A small indoor rover has two equipment bays, one over the other. This piece closes the lower bay and is the floor of the upper one. Measure from the chassis centre, x left, y rearward, in mm.

From below, it rests on twelve M3 standoffs at (±90.5, ±39.5), (±90.5, ±88.5) and (±35, ±100), and on four motor plates, 4 thick, whose tabs, 10 wide and 4 high, come up at (±88, ±49.5) and (±88, ±77.5). All standoffs but the front four continue above it. Two M3 sensor posts hang from it at (±18.5, −87).

On top sit a 250 g router, on pads centred at (±45, −37), and a circuit board on M3 standoffs at (±27, 61) and (±27, 87). Leads rise at (±49.5, 50), with plugs up to 13 across, and at (0, 31), with one flat plug of 23 x 5 x 7.5.

Tyres turn outside x = ±99. We build 200 a year without moulds.

The deck has to locate the tops of the motor plates, carry a light router and let leads through. All of that is outline and holes, so it is laser-cut from 4 mm ABS sheet. The router's 2.5 N is a trivial load for it.

Its outline is 188 x 207 mm with 11 mm corners, which leaves 5 mm to each tyre and 3.5 mm beyond the outermost standoff axes. Eight slots of 4.2 x 10.2 mm take the plate tabs with 0.2 mm of play. With two slots to a plate, the plate cannot twist about its foot. At 4 mm thick, the deck ends flush with the tabs.

Standoffs, sensor posts and board share one hole size, 3.4 mm for M3. The three lead openings are 20 mm round, so a 13 mm plug still passes beside a lead that is already there. The flat plug is longer than its opening is wide and goes through end first, where it is 9 mm across corners. The router's pads need no holes.

CAD program (OpenSCAD, mm):

```openscad
// Middle deck.

$fn = 96;

deck_w = 188;
deck_l = 207;
deck_t = 4;
deck_r = 11;
post_inset = 3.5;
post_x = deck_w / 2 - post_inset;
post_end_y = deck_l / 2 - post_inset;
post_end_x = 35;
post_inner_y = 39.5;
post_outer_y = 88.5;
front_posts = [for (s = [-1, 1], p = [[post_x, post_outer_y], [post_end_x, post_end_y]]) [s * p[0], -p[1]]];
upper_posts = concat(
    [for (p = front_posts) [p[0], -p[1]]],
    [for (s = [-1, 1], t = [-1, 1]) [s * post_x, t * post_inner_y]]
);
lower_posts = concat(front_posts, upper_posts);
deck_hole = 3.4;
opening_d = 20;
opening_x = 49.5;
opening_y = 50;
lead_opening_y = 31;
openings = [[-opening_x, opening_y], [0, lead_opening_y], [opening_x, opening_y]];  // in the middle deck
wheelbase = 127;
plate_x = 86;
tab_w = 10;
tab_pitch = 28;
tab_play = 0.2;
sensor_pitch = 37;
sensor_screw_y = -87;
board_w = 62;
board_inset = 4;
link_l = 34;
link_y = 74;  // the link board, at the open rear of the upper bay, takes the plugs of router and top deck

function board_holes(length) =
    [for (s = [-1, 1], t = [-1, 1]) [s * (board_w / 2 - board_inset), t * (length / 2 - board_inset)]];

link_posts = [for (p = board_holes(link_l)) [p[0], link_y + p[1]]];
sensor_screws = [for (s = [-1, 1]) [s * sensor_pitch / 2, sensor_screw_y]];
plates = [for (s = [-1, 1], t = [-1, 1]) [s * (plate_x + deck_t / 2), t * wheelbase / 2]];
plate_ends = [for (p = plates, u = [-1, 1]) [p[0], p[1] + u * tab_pitch / 2]];  // a motor plate's tab comes up at each

module rounded_rectangle(w, l, r) {
    offset(r = r)
        square([w - 2 * r, l - 2 * r], center = true);
}

module deck() {
    linear_extrude(height = deck_t)
        difference() {
            rounded_rectangle(deck_w, deck_l, deck_r);
            for (p = concat(lower_posts, sensor_screws, link_posts))
                translate(p) circle(d = deck_hole);
            for (p = plate_ends)
                translate(p) square([deck_t + tab_play, tab_w + tab_play], center = true);
            for (p = openings)
                translate(p) circle(d = opening_d);
        }
}

deck();
```
